At the top of a sliding two-tube shaft, this part joins the carbon outer tube, 28 mm outside and 26 inside, to a cardan joint. Taking the joint's centre as zero, the tube's end stands at 22 mm, and the tube has a 3 mm hole at 34 mm for a pin that keeps this part in one plane with the fork at the shaft's other end. The joint's cross is 16.9 mm across and runs in needle cups 8 mm across and 8 mm long; the tube's pin hole lies on the same side as one of this part's two cups. The opposite fork is 33 mm across, reaches 6 mm past the centre and tilts 43.5 degrees. The shaft carries up to 21 N m. In a crash it sees 2.4 kN either way; when it closes, a buffer ring of 25 × 18 mm presses at 22 mm. The inner tube moves like a piston. Yearly: 200.

Carbon tube takes no thread, so I bond it into a socket 28.2 mm wide and 24 mm deep. The joint has π × 28 × 24 = 2,110 mm². At 21 N m its shear is 0.7 MPa, and 1.1 MPa at 2.4 kN. A 3 mm pin through the wall sets the angle while the glue cures, since this fork must lie in one plane with the shaft's other end.

The outside is 33 mm, which leaves 2.4 mm of wall round the tube. A 4 mm floor closes the socket and takes the buffer's push. A 6 mm hole through it lets the air out as the inner tube slides in. The ears are 8 mm thick and 12 mm wide round the needle cups. The throat at 18 mm clears the tilted opposite fork, which reaches 15.7 mm. I make it of 7075-T6, turned outside and milled across.

The part in FreeCAD (millimetres):

```python
"""Outer fork. Bonded over the outer tube. Drawn upside down: z = 0 is the joint's centre, and +z runs down the tube."""

import FreeCAD as App
import Part
from FreeCAD import Vector

LEAD = 0.5
BOND = 0.2  # play of bonded spigots, on the diameter
KEY_PIN = 3
KEY_PIN_AT = 12
PIN_PRESS = 0.02
FORK_D, FORK_GAP, FORK_EAR, FORK_THROAT, FORK_TIP, FORK_ROOT = 33, 17, 12, 18, 5, 4
FORK_SHOULDER, FORK_SPIGOT = 22, 24
FORK_VENT = 6  # the telescope breathes through the outer fork
NEEDLE_D = 8
OUTER_D = 28

X, Z = Vector(1, 0, 0), Vector(0, 0, 1)
rim, tip, gap = FORK_D / 2, -FORK_EAR / 2, FORK_GAP / 2
socket, end = OUTER_D + BOND, FORK_SHOULDER + FORK_SPIGOT

# The turned outside, from the end of the shank to the tips of the ears
outside = [(0, end), (rim - LEAD, end), (rim, end - LEAD), (rim, tip), (0, tip), (0, end)]
profile = Part.Face(Part.makePolygon([Vector(0, y, z) for y, z in outside]))
fork = profile.revolve(Vector(0, 0, 0), Z, 360)

# The slot between the ears
slot = Part.makeBox(FORK_GAP, 2 * FORK_D, FORK_THROAT - 2 * tip, Vector(-gap, -FORK_D, 2 * tip))
roots = [e for e in slot.Edges
         if abs(e.CenterOfMass.z - FORK_THROAT) < 1e-4 and abs(abs(e.CenterOfMass.x) - gap) < 1e-4]
slot = slot.makeFillet(FORK_ROOT, roots)

# The flanks: all that is cut away around the ears
flanks = Part.makeBox(2 * FORK_D, 2 * FORK_D, FORK_THROAT - 2 * tip, Vector(-FORK_D, -FORK_D, 2 * tip))
flanks = flanks.cut(Part.makeBox(2 * FORK_D, FORK_EAR, FORK_THROAT - tip, Vector(-FORK_D, tip, tip)))
for z, radius in ((FORK_THROAT, FORK_ROOT), (tip, FORK_TIP)):
    corners = [e for e in flanks.Edges
               if abs(e.CenterOfMass.x) < 1e-4
               and abs(abs(e.CenterOfMass.y) + tip) < 1e-4
               and abs(e.CenterOfMass.z - z) < 1e-4
               and abs(e.Length - 2 * FORK_D) < 1e-4]
    flanks = flanks.makeFillet(radius, corners)

holes = [
    Part.makeCylinder((NEEDLE_D - PIN_PRESS) / 2, 2 * FORK_D, Vector(-FORK_D, 0, 0), X),  # R6 for the needle cups
    Part.makeCylinder(socket / 2, end - FORK_SHOULDER, Vector(0, 0, FORK_SHOULDER)),
    Part.makeCone(socket / 2, socket / 2 + LEAD, LEAD, Vector(0, 0, end - LEAD)),
    Part.makeCylinder(FORK_VENT / 2, FORK_SHOULDER - FORK_THROAT, Vector(0, 0, FORK_THROAT)),
    Part.makeCylinder(KEY_PIN / 2, FORK_D, Vector(0, 0, FORK_SHOULDER + KEY_PIN_AT), X),  # along x
]

for tool in (slot, flanks, *holes):
    fork = fork.cut(tool)

result = fork.removeSplitter()
Part.show(result)
```
